Two halves of a robot's frame slide on profile rails. Between each rail carriage and the frame plate beside it a gap of nominally 0.46 mm is left on purpose, because the bolted frames vary in width. Please design what fills it.

The carriage's mounting face is about 39 × 34 mm, with four M4 threads on a 26 mm square about its middle. The screws come through the plate, and their clamping force of some 2.5 kN each passes through your part. The carriage carries up to 460 N. The gap may come out a little wider or narrower on any one robot, so other thicknesses must be easy to supply. Wet surroundings; 120 a year.

This is a flat shim, 40 × 36 × 0.46 mm, which covers the whole mounting face so that the carriage cannot rock. Four 4.5 mm holes on the 26 mm square let the M4 screws through, and these also keep it in place.

Clamping puts about 4 × 2500 / 1280 = 8 MPa on it. Metal takes that without creeping; a plastic shim would slowly let the screws go slack. Stainless 304 needs no coating, whose thickness would count here.

It is cut by laser from sheet. The same outline can be cut from a thinner or thicker sheet when a frame comes out wide or narrow, with no tool to change. The corners are rounded 2 mm.

The part in FreeCAD (millimetres):

```python
"""Carriage shim."""

import FreeCAD as App
import Part
from FreeCAD import Vector

CLEAR = {3: 3.4, 4: 4.5, 5: 5.5, 6: 6.6, 10: 11}
CARRIAGE_HOLES = 26
SHIM, SHIM_T = (40, 36), 0.46  # under each carriage; a thinner or thicker one takes up the frames' error in width


def make_carriage_shim():
    length, width = SHIM
    shim = Part.makeBox(length, width, SHIM_T, Vector(-length / 2, -width / 2, 0))
    corners = [e for e in shim.Edges if e.BoundBox.ZLength > SHIM_T / 2]
    shim = shim.makeFillet(2, corners)
    for x in (-CARRIAGE_HOLES / 2, CARRIAGE_HOLES / 2):
        for y in (-CARRIAGE_HOLES / 2, CARRIAGE_HOLES / 2):
            shim = shim.cut(Part.makeCylinder(CLEAR[4] / 2, SHIM_T + 2, Vector(x, y, -1)))
    return shim


result = make_carriage_shim()
Part.show(result)
```
